Left and right walls of a small drawer (4,000 a year) also serve as its runners, in a case 62 mm high and 169 mm deep whose front they should meet flush. From the middle of the wall's lower edge, the 3 mm floor has its underside 3.5 mm up and 20 mm tabs at 0 and 46.5 mm to front and rear; the 3 mm front and back panels are centred 80 mm away, with 13 mm tabs at 15.5 and 41.5 mm up, and the front panel reaches 57 mm up. Drawn out 120 mm, the drawer tips over the case's front edge and pushes up at the rear with about 68 N a side: its front may sag 6 mm, it must not wedge, and it must allow its front to be raised 4° for removal. The walls are glued in bare; the whole drawer is then sanded, sealed and sprayed white.

Sag and removal pull against each other. Raising the front needs air above the wall, so its upper edge is at 57 mm, 5 mm under the case top; over the 49 mm still inside, that allows about 5.5°. Left so, the front would droop about 12 mm.

Only the last 10 mm therefore rises, as a heel 3.5 mm high with 1.5 mm of clearance. The sag is then 120 × 1.5/47 ≈ 4 mm. From the lower rear corner to the heel's front corner is 61 mm, so the heel can't wedge in 62 mm.

The wall is 169 mm long, and its lower edge is one straight cut, waxed so that it slides easily, but only once the drawer's paint is dry, as neither sealer nor paint holds on wax. The slots are 0.25 mm larger than the tabs, with about 3 mm of board left outside them. It is 3 mm MDF, laser-cut for square slots, and with through cuts only one outline serves both hands. Corners are rounded to 1 mm.

The model, in FreeCAD:

```python
"""Drawer side."""

import math

import FreeCAD as App
import Part
from FreeCAD import Vector

T = 3
PLAY = 0.25              # a slot is this much longer and wider than its tab
LIP = 3                  # a wall runs on this far past the panel that it holds
CORNER_R = 1             # exposed corners of the side panels
TAB = 20
SIDE_TABS, SIDE_PITCH = 3, 46.5      # rows of tabs from front to back
DEPTH = 175
HEIGHT = 71
WALL_H = HEIGHT - T
INNER_D = DEPTH - LIP - T
INNER_H = WALL_H - LIP - T
DRAWER_H = 57
RELIEF = 0.5                         # front and back clear the base, so that only the sides run on it
END_TAB, END_PITCH = 13, 26          # two tabs at each end of front and back
HEEL_L, HEEL_RAMP = 10, 60           # a heel at the rear of each side keeps the open drawer level, too short to wedge
HEEL_GAP = 1.5                       # between heel and case top
DRAWER_L = INNER_D                   # shut, its sides meet the back and are flush with the case
FLOOR_L = DRAWER_L - 2 * (LIP + T)
UNDER_FLOOR = RELIEF + LIP
FLOOR_Z = UNDER_FLOOR + T / 2
HEEL_H = INNER_H - HEEL_GAP - DRAWER_H
HEEL_RUN = HEEL_H / math.tan(math.radians(HEEL_RAMP))


def slot(x, y, length, width):
    return Part.makeBox(length, width, T, Vector(x - length / 2, y - width / 2, 0))


outline = Part.makePolygon([
    Vector(-DRAWER_L / 2, 0, 0),
    Vector(DRAWER_L / 2, 0, 0),
    Vector(DRAWER_L / 2, DRAWER_H, 0),
    Vector(DRAWER_L / 2 - HEEL_RUN, DRAWER_H + HEEL_H, 0),
    Vector(DRAWER_L / 2 - HEEL_L + HEEL_RUN, DRAWER_H + HEEL_H, 0),
    Vector(DRAWER_L / 2 - HEEL_L, DRAWER_H, 0),
    Vector(-DRAWER_L / 2, DRAWER_H, 0),
    Vector(-DRAWER_L / 2, 0, 0),
])
side = Part.Face(outline).extrude(Vector(0, 0, T))
side = side.makeFillet(CORNER_R, [e for e in side.Edges if e.BoundBox.ZLength > T / 2])

floor_slots = [
    slot((i - (SIDE_TABS - 1) / 2) * SIDE_PITCH, FLOOR_Z, TAB + PLAY, T + PLAY)
    for i in range(SIDE_TABS)
]
end_slots = [
    slot(x, DRAWER_H / 2 + y, T + PLAY, END_TAB + PLAY)
    for x in (-(FLOOR_L + T) / 2, (FLOOR_L + T) / 2)
    for y in (-END_PITCH / 2, END_PITCH / 2)
]

result = side.cut(floor_slots + end_slots)
Part.show(result)
```
